A research vehicle's sensor mast needs places at its left and right for small extra sensors, which change from trial to trial.

- The mast is a sheet aluminium channel with flat sides. Each side has two M6 bolts, one 20 mm above the other. Datum: the upper bolt. Near the bolts, the sides end 34.5 mm below it.
- The mast's rear edge is 22 mm behind the bolts. Sensors should sit beside the mast, on a surface that faces forward.
- Extra sensors weigh up to 100 g and use M4 screws. Their hole spacing isn't known yet.
- Mounting height wanted: at least 60 mm above and below the datum.
- Bumps reach three times gravity. Dry outdoor use.
- One design for both sides is preferred. Six a year.

An angle does the job: one flange lies on the mast's side, and the other turns outward just behind the mast's rear edge and faces forward. It is laser cut and bent from 2 mm 5052 aluminium, which needs no coating in dry use. A 100 g sensor at three times gravity pulls with only 3 N.

The outward flange is 30 mm wide and 156 mm high. As hole spacings are unknown, it has a grid of two by ten 5 mm holes, 9 mm apart across and 14 mm up. They reach 63 mm above and below the datum, and M4 screws pass with room to adjust.

The side flange has three 6.6 mm holes where the mast has two bolts. Turned upside down, the piece fits the other side, and the third hole then takes the lower bolt. The outward flange's free corners are rounded to 5 mm for hands. So are the side flange's two corners, as the lower one hangs free, 43.5 mm below the end of the mast's side, where a hand can meet it, and either can be the lower one.

CAD program (CadQuery, mm):

```python
"""Mast wing. A perforated angle beside the mast. Origin: its middle hole, which takes the upper bolt, on the mast's side."""

import cadquery as cq

CLEAR = {3: 3.4, 4: 4.5, 5: 5.5, 6: 6.6, 8: 9, 10: 10.5}  # clearance holes
ALU = 2  # sheet of the mast and of this wing
MAST_Y = -46
MAST_DEPTH = 84
FOOT_Y = 16
MAST_BOLT_Z = (420, 440)
WING_W, WING_H, WING_DEPTH, PERFORATION, PERFORATION_PITCH = 30, 156, 36, 5, 14

back = MAST_Y + MAST_DEPTH - FOOT_Y + ALU
bolt_pitch = MAST_BOLT_Z[1] - MAST_BOLT_Z[0]

wing = (
    cq.Workplane("XY")
    .moveTo(WING_W, back)
    .lineTo(2 * ALU, back)
    .tangentArcPoint((0, back - 2 * ALU), relative=False)
    .lineTo(0, back - WING_DEPTH)
    .lineTo(ALU, back - WING_DEPTH)
    .lineTo(ALU, back - 2 * ALU)
    .tangentArcPoint((2 * ALU, back - ALU), relative=False)
    .lineTo(WING_W, back - ALU)
    .close()
    .extrude(WING_H / 2, both=True)
)
wing = wing.edges("|Y and >X").fillet(5)
wing = wing.edges("|X and <Y").fillet(5)  # the lower one hangs free below the mast's side

bolt_holes = (
    cq.Workplane("YZ")
    .rarray(bolt_pitch, bolt_pitch, 1, 3)
    .circle(CLEAR[6] / 2)
    .extrude(ALU)
)
perforation = (
    cq.Workplane("XZ", origin=(17.5, back, 0))
    .rarray(9, PERFORATION_PITCH, 2, 10)
    .circle(PERFORATION / 2)
    .extrude(ALU)
)

result = wing.cut(bolt_holes).cut(perforation)
```
